Our drone's wings slide onto tubes from either side, and nothing else stops them sliding off again. Design the link that runs across the fuselage and holds the two together.

From the centreline, an M6 clamp screw stands at y = ±197, in a flat-floored channel in each wing. The channels are 30 mm wide, level with each other, and closed at y = ±214. The screw's head is 24 mm across and presses down on the link over a wave washer. Between the wings the link passes through the fuselage's two side plates, which will be slotted to suit, and a wiring harness hangs a little above it.

One wing with its boom and motors weighs about 6 kg; allow 3.8 g outward, so 225 N. Crews fit and release the wings at every site. 100 a year.

The load is a plain pull, so a flat strip with two eyes does it: 6061-T6 sheet, 3 mm thick, laser-cut, with no bends.

It is 20 mm wide and 418 mm long. Across an eye (20 − 6.4) × 3 − 0.5 = 40 mm² remain, the 0.5 being what the broken edges take, and 225 N give 5.6 MPa. Strength therefore doesn't set the size. The width gives the clamp screw a proper face, and the thickness keeps the strip straight when a wing is pushed over it.

The eyes are 6.4 mm at y = ±197. That leaves 0.4 mm of play on the screw's diameter, so both screws go in without forcing, and the screws fix how far apart the wings sit. The ends stop 5 mm short of the channels' closed ends, and their 8 mm corner radii lead them into the channels. What lies under the wiring is the strip's long edges, and these come sharp from the laser; a harness that sags would chafe on them. The whole outline is therefore deburred and chamfered by 0.5 mm on both faces before the strip is fitted.

It is the same from either end and either face, so it can't be fitted wrongly.

CAD program (CadQuery, mm):

```python
"""Wing tie."""

import cadquery as cq

TIE_W = 20
TIE_T = 3
KNOB_Y = 197
EDGE_BREAK = 0.5  # the wiring harness hangs over the long edges


def make_wing_tie():
    """Its outline is chamfered on both faces."""
    return (
        cq.Workplane("XY")
        .box(TIE_W, 2 * (KNOB_Y + 12), TIE_T, centered=(True, True, False))
        .edges("|Z")
        .fillet(8)
        .faces("|Z")
        .edges()
        .chamfer(EDGE_BREAK)
        .faces(">Z")
        .workplane(origin=(0, 0, 0))
        .pushPoints([(0, side * KNOB_Y) for side in (-1, 1)])
        .hole(6.4)
    )


result = make_wing_tie()
```
